- This is the outer side wall of a gantry bridge's box girder, and the wall through which the carriage's cables leave.
- Datum: the girder's underside and its mid-length.
- Flanges: inner faces at 8 and 392 mm up.
- End plates: inner faces 3,688 mm either side of the middle.
- Cross tubes for lifting, 76.1 mm in diameter, pass through 1,170 mm either side of the middle, 185 mm up.
- Cables: a loom 64 mm wide and 37 mm high comes along inside the girder and turns out through the wall, 2,035 mm toward the front. It lies between 291 and 328 mm up, and is still curving as it crosses. A rubber edging 4 mm thick protects it.
- A tray bracket's top lies 281 mm up at that place.
- Shear: up to 12 kN.
- 20 a year.

The flanges and end plates leave a wall 7,376 x 384 mm; what remains to choose is its thickness and the cable opening.

The opening is a round-ended slot, 130 x 70 mm, centred 322 mm up. Inside the edging it is 122 x 62 mm, which leaves room beside the loom for its curve. Its lower edge is 6 mm above the bracket, and 35 mm of web remains above it.

At the slot, 314 mm of height is left. With 5 mm plate the shear is 12,000 / (314 x 5) = 7.6 MPa, so strength is no issue, and a thicker wall would only add moving mass.

The web is S235, laser-cut with slot and 76.5 mm tube holes in one go, then welded in. The tubes have 0.2 mm of play all round.

CAD program (CadQuery, mm):

```python
"""Tray web."""

import cadquery as cq

NUT_H = 21.5
COLUMN_L = 4090
FLOOR_T = 25
FOOT_T = 20
FOOT_Z = FLOOR_T + NUT_H
COLUMN_Z = FOOT_Z + FOOT_T
CAP_T = 20
CAP_Z = COLUMN_Z + COLUMN_L
RUNWAY_H = 400
END_T = 12
RUNWAY_Z = CAP_Z + 2 * CAP_T
RUNWAY_TOP = RUNWAY_Z + RUNWAY_H
SEAT_T = 19.5
GUIDE_T = 25
BLOCK_TOP = 82
GUIDE_RISE = SEAT_T + GUIDE_T + BLOCK_TOP  # from a beam's top to the plate that rides on it
DECK_T = 20  # trucks, carriage deck and the Z drive's upright
TRUCK_OUT = 3700
TRUCK_Z = RUNWAY_TOP + GUIDE_RISE
GIRDER_H = 400
GIRDER_L = 2 * (TRUCK_OUT - END_T)
GIRDER_FLANGE_T = 8
WEB_T = 5
WEB_H = GIRDER_H - 2 * GIRDER_FLANGE_T
SHOE_T = 16
GIRDER_Z = TRUCK_Z + DECK_T + SHOE_T
GIRDER_LIFT_Y = 1170
GIRDER_LIFT_Z = 185
SLEEVE_HOLE = 76.5
SLOT_W = 130
SLOT_H = 70
BRACKET_W = 100
GUIDE_ANGLE_L = 3070
Y_TRAY, Y_TROUGH_L = (-680, 5040), 2760
TRAY_SLOT_Z = Y_TRAY[1] + 41
SIDES = (-1, 1)


def trough_brackets(trough):
    """Along a tray, from where its angles and its trough meet."""
    first, last = BRACKET_W / 2 - GUIDE_ANGLE_L, trough - BRACKET_W / 2
    return [first, first / 2, 0, last / 2, last]


TRAY_SLOT_Y = Y_TRAY[0] - trough_brackets(Y_TROUGH_L)[3]


def girder_web(slots):
    """y counts from the girder's underside."""
    return (
        cq.Workplane("XY")
        .moveTo(0, GIRDER_FLANGE_T + WEB_H / 2)
        .rect(GIRDER_L, WEB_H)
        .pushPoints([(s * GIRDER_LIFT_Y, GIRDER_LIFT_Z) for s in SIDES])
        .circle(SLEEVE_HOLE / 2)
        .pushPoints([(x, z - GIRDER_Z) for x, z in slots])
        .slot2D(SLOT_W, SLOT_H)
        .extrude(WEB_T / 2, both=True)
    )


result = girder_web([(TRAY_SLOT_Y, TRAY_SLOT_Z)])
```
